Two formed shells of a robot's head, a black face and an orange cheek, meet edge to edge and are never parted again. This part backs the upper right stretch of that joint.

- Both shells are ASA, 3 mm thick, with a 0.6 mm gap.
- Seen from the front the joint is upright, 210 mm right of the middle. It leans forward: its outer edge is 137, 175 and 212 mm ahead of the axle at heights of 1,015, 1,130 and 1,245 mm.
- In plan, at those three heights, the face falls back at 61, 49 and 28 degrees to the robot's width, and the cheek at about 40, 42 and 43.
- Keep below a height of 1,255 mm, where a seal begins, and above 970 mm.
- The edges must end up flush, and 150 N of shear must pass.
- Sun and rain outside.
- 24 a year.

Two 3 mm edges offer almost no area to bond, so the joint needs a lap behind it. The strap reaches about 18 mm behind each shell and runs 242 mm along the slope, between heights of 1,015 and 1,245. That gives over 4,000 mm² on each side, and 150 N come to less than 0.04 MPa. The bond could be smaller; the width is there to line the shells up.

To bring the edges flush, each half of the strap copies the inside of its own shell, with 0.15 mm for adhesive. The angle between face and cheek is built in, from 21 degrees one way at the bottom to 15 the other way at the top, so whichever shell is laid on second finds its place without a jig.

It is 4 mm thick, a little more than the shells, so the strap shapes them and not the other way round. Where its two halves meet they are stepped, and the web between them thins to about 3 mm at the top and 2 mm at the bottom. In the lowest 25 mm it is thinner than the shells, and the rest of the strap has to keep the edges flush. Shear is no worry: even 2 mm over the whole 242 mm would carry 150 N at about 0.3 MPa.

The surface bends two ways and fits only this spot. Sintering PA12 makes it without a tool, and the rough face takes adhesive well.

The model, in CadQuery:

```python
"""Right upper face strap."""

import math
import cadquery as cq

WALL = 3  # thermoformed ASA, after drawing
SEAM = 0.6  # joint between two shells
BOND = 0.15  # glue line
BLEND = 5  # creases are rounded so far to each side
BROW_Z = 1265
FACE_Y = 275
FRONT_ROWS = ((355, 331, (193, 273), (267, 150)), (615, 294, (207, 210), (251, 71)), (645, 277, (209, 203), (249, 62)),
              (1000, 208, (227, 118), (234, -47)), (1090, 240, (226, 147), (238, -130)), (1300, 314, (223, 215), (238, -130)))
FACE_ROWS = ((615, 277, (138, 251), (178, 220), (222, 90)), (690, FACE_Y, (138, 241), (178, 205), (222, 90)), (745, FACE_Y, (150, 243.6), (188, 178), (226, 90)),
             (1000, FACE_Y, (150, 243.6), (218, 116.5), (232, 90)), (BROW_Z, FACE_Y, (150, 243.6), (222, 213), (245, 90)), (1415, FACE_Y, (150, 243.6), (222, 213), (245, 90)))
FACE_EDGE = ((210, 985), (210, 1332))  # upright side of the display face, in x and z
STRAP_T = 4
STRAP_LAP = 18
BEHIND = WALL + BOND


def stretch(points):
    """A line, or an arc through three points."""
    a, p, b = points
    flat = (p - a).cross((b - a).normalized()).Length < 0.02
    return cq.Edge.makeLine(a, b) if flat else cq.Edge.makeThreePointArc(a, p, b)


def sunk(normals, depth):
    """The shortest move that takes a point that deep under each of the faces that meet in it."""
    axes = (cq.Vector(1, 0, 0), cq.Vector(0, 1, 0), cq.Vector(0, 0, 1))
    rows = [sum((n * n.dot(e) for n in normals), e * 0.004) for e in axes]
    push, volume = sum(normals, cq.Vector()) * -depth, rows[0].dot(rows[1].cross(rows[2]))
    return cq.Vector(*(push.dot(rows[(k + 1) % 3].cross(rows[(k + 2) % 3])) / volume for k in range(3)))


def round_corners(ring):
    """A ring with a short arc at each crease between its stretches."""
    edges = [stretch(run) for run in ring]
    ends = []
    for k, edge in enumerate(edges):
        trim = BLEND / edge.Length()
        ends.append((edge.positionAt(trim * (k > 0)), edge.positionAt(1 - trim * (k < len(ring) - 1))))
    out = [[ends[0][0], edges[0].positionAt(0.5), ends[0][1]]]
    for k in range(1, len(ring)):
        a, b, corner = ends[k - 1][1], ends[k][0], ring[k][0]
        cos = math.cos(edges[k - 1].tangentAt(1).getAngle(edges[k].tangentAt(0)) / 2)
        out.append([a, corner + ((a + b) * 0.5 - corner) * (cos / (1 + cos)), b])
        out.append([b, edges[k].positionAt(0.5), ends[k][1]])
    return out


def mix(a, b, t):
    """A ring part of the way from one to another."""
    return [[p + (q - p) * t for p, q in zip(*runs)] for runs in zip(a, b)]


def flat_ring(ring):
    return [p for run in ring for p in run]


def round_ridges(rings):
    """Three close rings in place of each one at which the skin turns sharply."""
    out = [rings[0]]
    for low, ring, high in zip(rings, rings[1:], rings[2:]):
        columns = zip(flat_ring(low), flat_ring(ring), flat_ring(high))
        if max(math.degrees((q - p).getAngle(r - q)) for p, q, r in columns) < 25:
            out.append(ring)
            continue
        near = []
        for other in (low, high):
            gaps = [(p - q).Length for p, q in zip(flat_ring(ring), flat_ring(other))]
            near.append(mix(ring, other, min(BLEND * len(gaps) / sum(gaps), 0.3)))
        a, b = near
        out += [a, mix(mix(a, b, 0.5), ring, 0.32), b]
    return [*out, rings[-1]]


def lofted(rings, depth):
    """A solid that lies that far under the skin through rings of stretches, which run anticlockwise and rise."""
    wires = []
    for i, ring in enumerate(rings):
        normals = {}
        for s, run in enumerate(ring):
            edge = stretch(run)
            middle = (run[2] - run[1]).normalized() + (run[1] - run[0]).normalized()
            for k, along in enumerate((edge.tangentAt(0), middle, edge.tangentAt(1))):
                column = [r[s][k] for r in rings]
                ups = [column[j + 1] - column[j] for j in (i - 1, i) if 0 <= j < len(rings) - 1]
                normals.setdefault(run[k].toTuple(), []).extend(along.cross(up).normalized() for up in ups)
        runs = [[p + sunk(normals[p.toTuple()], depth) for p in run] for run in ring]
        if i in (0, len(rings) - 1):
            level = sum(p.z for p in flat_ring(runs)) / len(flat_ring(runs))
            runs = [[cq.Vector(p.x, p.y, level) for p in run] for run in runs]
        edges = [stretch(run) for run in runs]
        wires.append(cq.Wire.assembleEdges([*edges, cq.Edge.makeLine(runs[-1][-1], runs[0][0])]))
    return cq.Solid.makeLoft(wires, True)


def plan_ring(z, middle, *creases):
    """One row as a ring: an arc across the centre line, and the stretches that follow on each side."""
    points = [cq.Vector(x, y, z) for x, y in creases[::-1]]
    right = [[p, (p + q) * 0.5, q] for p, q in zip(points, points[1:])]
    left = [[cq.Vector(-p.x, p.y, z) for p in run[::-1]] for run in right[::-1]]
    return [*right, [right[-1][-1], cq.Vector(0, middle, z), left[0][0]], *left]


def rows_body(rows, depth):
    """A lofted body with round creases. Far under the skin they are left sharp."""
    rings = [plan_ring(*row) for row in rows]
    if depth < BLEND:
        rings = round_ridges([round_corners(ring) for ring in rings])
    return cq.Workplane(obj=lofted(rings, depth))


def cheek_body(depth):
    """The front body."""
    return rows_body([(*row, (120, row[3][1] - 40)) for row in FRONT_ROWS], depth)


def face_body(depth):
    return rows_body(FACE_ROWS, depth)


def on_skin(body, x, z):
    """Where a line that runs ahead from inside leaves a body."""
    line = cq.Edge.makeLine(cq.Vector(x, 100, z), cq.Vector(x, 400, z))
    inside = line.intersect(body.val())
    return cq.Vector(x, max(v.Center().y for v in inside.Vertices()), z)


def strap(zone, side, body, other, t=STRAP_T):
    """A strap behind a bonded joint: what lies in side follows one shell, and the rest the other. It lines the two up, and carries the joint in shear."""
    first = zone.intersect(side).intersect(body(BEHIND)).cut(body(BEHIND + t))
    second = zone.cut(side).intersect(other(BEHIND)).cut(other(BEHIND + t))
    return first.union(second)


def make_left_upper_face_strap():
    skin = face_body(WALL)
    a, b = (on_skin(skin, x, z) for x, z in ((210, 1015), (210, 1245)))
    zone = cq.Workplane(cq.Plane(origin=a, normal=b - a)).circle(STRAP_LAP).extrude((b - a).Length)
    (x, low), (_, high) = FACE_EDGE
    opening = cq.Workplane("XY", origin=(0, 0, low)).box(x - SEAM / 2, 400, high - low, centered=False)
    return strap(zone, opening, face_body, cheek_body)


result = make_left_upper_face_strap().mirror("YZ")
```
